- Caps the fixed bearings of a vertical lead screw and carries the pillars of its motor.
- Datum: screw axis at the bearing block's top face; x fore and aft, y across.
- Block: M5 threads at (0, ±30).
- Bearing: 16 mm outer ring, standing 0.01 to 0.06 mm proud. Only its land between 12.5 and 16 mm diameter may be touched.
- A turning collar and nut, under 10 mm across, rise 5.5 mm above the face.
- Four 12 mm pillars stand at (±18, ±40). M5 screws come down through them, ending 0.5 mm above the block.
- A 32 mm hand wheel turns with its underside 10 mm above the block.
- Load: 565 N upward from the bearing in a stall; a 0.7 kg motor with 0.6 N m.
- One a year.

The plate has to press on the bearing's outer ring and touch nothing that turns. A 13 mm hole does both: it bears on the land and clears the collar and nut.

At stall, 565 N pushes up between screws 60 mm apart. With 8 mm of 6061-T6, 50 mm wide less the hole, bending is 565 x 60 / 4 over 37 x 8² / 6, about 21 N/mm². The middle lifts roughly 0.02 mm. Tightening the two screws bends the plate more than that: it springs the middle up by as much as the ring stands proud, 0.06 mm at most. That is three times the lift, so about 65 N/mm², a quarter of the alloy's yield, and a stall then adds little. The wheel still has 2 mm of air.

The four pillar holes are threaded M5 right through, giving 7.5 mm of engagement. The 94 mm width leaves 7 mm from those centres to the edge. It is a flat milled plate with all holes square to its faces.

The model, in FreeCAD:

```python
"""Head plate."""

import FreeCAD as App
import Part
from FreeCAD import Vector


def both(v, about=0):
    return [about - v, about + v]


def grid(xs, ys):
    return [(x, y) for x in xs for y in ys]


CLEAR = {3: 3.4, 4: 4.5, 5: 5.5, 6: 6.6, 8: 9}
SCREW_WAY = 13
HEAD_PLATE, HEAD_SCREWS, PLATE_R = (50, 94, 8), grid([0], both(30)), 6
PILLARS = grid(both(18), both(40))


def sunk(shape, top, points, d, depth):
    """Flat-bottomed holes from a face."""
    holes = [Part.makeCylinder(d / 2, depth, Vector(x, y, top - depth)) for x, y in points]
    return shape.cut(holes)


length, width, thick = HEAD_PLATE
plate = Part.makeBox(length, width, thick, Vector(-length / 2, -width / 2, 0))
corners = [e for e in plate.Edges if e.BoundBox.ZLength > thick / 2]
plate = plate.makeFillet(PLATE_R, corners)
plate = plate.cut(Part.makeCylinder(SCREW_WAY / 2, thick))
plate = sunk(plate, thick, HEAD_SCREWS, CLEAR[5], thick)
plate = sunk(plate, thick, PILLARS, 5, thick)

result = plate
Part.show(result)
```
